Levelling rods keep a robot's wrist horizontal. Each rod end swings on a pin that stands out of a cast-iron boss on one side only. Design that pin.

Take the boss's machined face as zero. Behind it is a bore of 40, 43 deep and chamfered 1 mm at its mouth, and a 17.5 hole reaches the bore's floor from the back of the casting. In front, the rod's bearing has a bore of 30, is 25 wide and is centred 28 from the face. Its inner ring must be clamped. The rod's eye begins 8 from the face, and from there to the bearing it leaves a hole of only 54 round the pin.

The rod loads the pin with up to 31 kN at the bearing's middle, of which about 24 kN comes and goes at every cycle, three shifts a day. The joint must never work loose. We need 600 a year.

A one-sided pin bends: 31 kN x 28 mm = 868 N m at the boss's face. A press fit alone would fret under that, so the pin also gets a collar that is drawn hard on to the face.

- **Shank:** 40.06 in diameter and 40 long, pressed in. An M16 thread in its end takes a screw from the back. At 100 kN of preload the collar stays shut up to about 100 kN x 10.7 mm = 1,070 N m.
- **Collar:** 52 in diameter and 12 thick, so the eye's 54 hole swings freely round it.
- **Journal:** a 38 mm step sets the bearing 15.5 from the face. The journal is 24.5 long, half a millimetre short of the ring, so a washer on the M10 end thread clamps the ring and not the pin.

At the journal's root the stress is 31,000 x 12.5 / 2,650 = 146 MPa, most of it changing at every cycle. That calls for quenched and tempered 42CrMo4, turned from bar.

The part in OpenSCAD (millimetres):

```openscad
// Link pin.

$fn = 96;
eps = 0.01;

PRESS = 0.06;
PITCH = [[10, 1.5], [16, 2]];
LEAD = 0.8;  // chamfer on the shaft's edges
DRILL_POINT = 140;

LINK_BEARING_BORE = 30;  // 22206, sealed
LINK_BEARING_WIDTH = 25;

LINK_GAP = 28;
PIN_SHANK = 40;
PIN_SHANK_D = 40;
COLLAR_D = 52;
COLLAR = 12;
SHOULDER_D = 38;
SHOULDER_TOP = LINK_GAP - LINK_BEARING_WIDTH / 2;
PIN_TOP = SHOULDER_TOP + LINK_BEARING_WIDTH - 0.5;

function core_drill(d) = d - lookup(d, PITCH);
function run_out(d) = 3 * lookup(d, PITCH);

// A tapped hole that goes down from z = 0, with its core drilled deeper than the thread.
module tapped(d, depth) {
    core = core_drill(d) / 2;
    floor_z = -depth - run_out(d);
    rotate_extrude()
        polygon([
            [0, eps],
            [d / 2, eps],
            [d / 2, -depth],
            [core, -depth],
            [core, floor_z],
            [0, floor_z - core / tan(DRILL_POINT / 2)]
        ]);
}

module link_pin_blank() {
    shank_r = (PIN_SHANK_D + PRESS) / 2;
    collar_r = COLLAR_D / 2;
    shoulder_r = SHOULDER_D / 2;
    journal_r = LINK_BEARING_BORE / 2;
    rotate_extrude()
        polygon([
            [0, -PIN_SHANK],
            // shank
            [shank_r - LEAD, -PIN_SHANK],
            [shank_r, -PIN_SHANK + LEAD],
            [shank_r, 0],
            // collar
            [collar_r - LEAD, 0],
            [collar_r, LEAD],
            [collar_r, COLLAR - LEAD],
            [collar_r - LEAD, COLLAR],
            // shoulder
            [shoulder_r, COLLAR],
            [shoulder_r, SHOULDER_TOP - LEAD],
            [shoulder_r - LEAD, SHOULDER_TOP],
            // bearing journal
            [journal_r, SHOULDER_TOP],
            [journal_r, PIN_TOP - LEAD],
            [journal_r - LEAD, PIN_TOP],
            [0, PIN_TOP]
        ]);
}

difference() {
    link_pin_blank();
    translate([0, 0, -PIN_SHANK])
        rotate([180, 0, 0])
            tapped(16, 30);
    translate([0, 0, PIN_TOP])
        tapped(10, 24);
}
```
